A safety scanner hangs from a flat cradle between two upright side plates, and its scan plane has to be set level. We need the piece that joins the cradle to a side plate; one design should do for left and right.

From the side plate's inner face, x runs inward; z is up from the cradle's underside; y is along the plate from the cradle's middle. The side plate has upright slots, 5.5 × 10, at y ±38, z 33, reached from outside only. The cradle is 5 thick and 116 long, its edge is at x 14, and it has 6.6 mm holes at x 27, y ±30, reached from above. The scanner's body hangs below from x 46 inward. The side plate's top edge is at z 50. Scanner and cradle weigh 2 kg; with 3 g shocks, 30 N a side. 1,200 a year, indoors.

Both screws are reached from one side only, so the threads must be in this piece. That sets the thickness more than the load does: 5 mm of S235 gives M5 six turns without nuts. The 30 N bends the leaf by under 2 MPa.

It is laser-cut, bent once to a right angle, drilled, tapped and zinc-plated. The lower leaf reaches 40 mm inward, which leaves 6 mm to the scanner. The upright leaf rises 43 mm above the cradle's underside and stays below the side plate's edge. The inside bend has a radius of 5 and ends at x 10, so the cradle lies flat.

The angle is as long as the cradle, 116 mm, and symmetric end to end. Turned round, it fits the other side. Levelling is done in the side plate's slots, so all four holes here are plain threads.

The model, in OpenSCAD:

```openscad
// Cradle angle.
//
// Here x runs outward from the middle between the side plates, whose inner face is at x = 112, and z = 0 is the angle's underside, 5 below the cradle's.

$fn = 96;

PLATE = 5;
BEND_R = 5;
SPINE_X = 112;
CRADLE = [196, 116];
ANGLE_X = 72;
ANGLE_H = 48;
ANGLE_SCREW_Z = 38;
ANGLE_PITCH = 76;
CRADLE_SCREWS = [170, 60];
SIDES = [1, -1];

CORNER_R = 4;
SCREW_D = 5;
eps = 0.01;

bend = SPINE_X - PLATE - BEND_R;
half = CRADLE[1] / 2;

function arc(center, r, from, to, steps = 24) =
    [for (i = [0:steps]) let (a = from + (to - from) * i / steps)
        center + r * [cos(a), sin(a)]];

// The flat, with its two free corners rounded.
module flat_outline() {
    hull() {
        for (s = SIDES)
            translate([ANGLE_X + CORNER_R, s * (half - CORNER_R)])
                circle(CORNER_R);
        translate([bend - 1, -half])
            square([1, 2 * half]);
    }
}

// The section of a flange that leaves the flat along x, bends toward y at the inner radius, and ends reach above the underside.
module flange(t, reach, inner) {
    outer = inner + t;
    polygon(concat(
        [[-eps, 0]],
        arc([0, outer], outer, -90, 0),
        [[outer, reach], [inner, reach]],
        arc([0, outer], inner, 0, -90),
        [[-eps, t]]
    ));
}

difference() {
    union() {
        linear_extrude(PLATE)
            flat_outline();
        translate([bend, 0, 0])
            rotate([90, 0, 0])
                linear_extrude(2 * half, center = true)
                    flange(PLATE, ANGLE_H, BEND_R);
    }
    for (s = SIDES) {
        translate([CRADLE_SCREWS[0] / 2, s * CRADLE_SCREWS[1] / 2, -1])
            cylinder(d = SCREW_D, h = PLATE + 2);
        translate([SPINE_X - PLATE - 1, s * ANGLE_PITCH / 2, ANGLE_SCREW_Z])
            rotate([0, 90, 0])
                cylinder(d = SCREW_D, h = PLATE + 2);
    }
}
```
